A 250 g camera gimbal hangs under a drone's nose on four rubber dampers, and this piece joins the dampers to the gimbal's socket below; 250 are made a year. From the pan axis, the dampers stand 26 mm ahead and 13.5 to each side, and 29 mm behind and 24 to each side; each snaps into a 6 mm hole in sheet 1.9 mm thick with lips 8.5 mm across, and a 9 mm washer hangs under it to catch the gimbal if the rubber tears. The socket has M2.5 threads on a 10 mm radius, one straight behind and two at 120° to it, a 2 mm pin that rises just past its top 12 mm ahead, and a contact block whose 9.8 mm neck has a flat 3.6 mm behind the axis and must not turn; the user lines the gimbal up from below, past a 38 mm collar, by a 2 mm mark on the front of the gimbal's head.

All the interfaces lie in one plane, so the hanger is a flat 6061 plate, laser-cut from the 1.9 mm sheet that the dampers grip.

A 40 mm disc covers the socket, with four arms, 9 mm wide, that run out to eyes of 13 mm. An eye leaves 3.5 mm of metal round its hole: enough for the damper's lip, and for the 9 mm washer that would catch it. If someone pushes the gimbal up with 40 N, a rear arm sees 10 N x 17.6 mm / 5.4 mm³ = 33 MPa, far below yield.

The central hole repeats the contact block's neck with 0.1 mm of play, and its flat sets the contacts' direction. The pin gets a 2.7 mm hole like the screws. The disc stands 1 mm out beyond the collar, so a small notch in its front edge can be seen from below and shows which way the gimbal goes on.

CAD program (build123d, mm):

```python
"""Gimbal hanger. The damped plate; its origin is on the pan axis."""

import math
from build123d import *

CLEAR = {2: 2.2, 2.5: 2.7, 3: 3.2}


def around(radius, *angles):
    return [(radius * math.cos(math.radians(a)), radius * math.sin(math.radians(a))) for a in angles]


PAN_Y = -113
MOUNT_PLATE_T = 1.9
DAMPER_HOLE = 6
DAMPERS = [(13.5, -139), (-13.5, -139), (24, -84), (-24, -84)]
HANGER_D = 40
HANGER_EYE = 13
HANGER_ARM = 9
BLOCK_NECK, BLOCK_FLAT, NECK_PLAY, INDEX_D = 9.8, 3.6, 0.1, 2  # a flat in the hanger clocks the contact block; marks on hanger and head show the key's place
SOCKET_SCREWS = around(10, 90, 210, 330)
KEY_AT = (0, -12)


def block_neck(play=0):
    with BuildSketch() as neck:
        Circle(BLOCK_NECK / 2 + play)
        with Locations((0, BLOCK_FLAT + play)):
            Rectangle(BLOCK_NECK, BLOCK_NECK, align=(Align.CENTER, Align.MIN), mode=Mode.SUBTRACT)
    return neck.sketch


eyes = [(x, y - PAN_Y) for x, y in DAMPERS]
with BuildPart() as hanger:
    with BuildSketch():
        Circle(HANGER_D / 2)
        for eye in eyes:
            SlotCenterPoint(Vector(eye) / 2, eye, HANGER_ARM)
        with Locations(eyes):
            Circle(HANGER_EYE / 2)
            Circle(DAMPER_HOLE / 2, mode=Mode.SUBTRACT)
        with Locations(*SOCKET_SCREWS, KEY_AT):
            Circle(CLEAR[2.5] / 2, mode=Mode.SUBTRACT)
        with Locations((0, -HANGER_D / 2)):
            Circle(INDEX_D / 2, mode=Mode.SUBTRACT)
        add(block_neck(NECK_PLAY), mode=Mode.SUBTRACT)
    extrude(amount=MOUNT_PLATE_T)

result = hanger.part
```
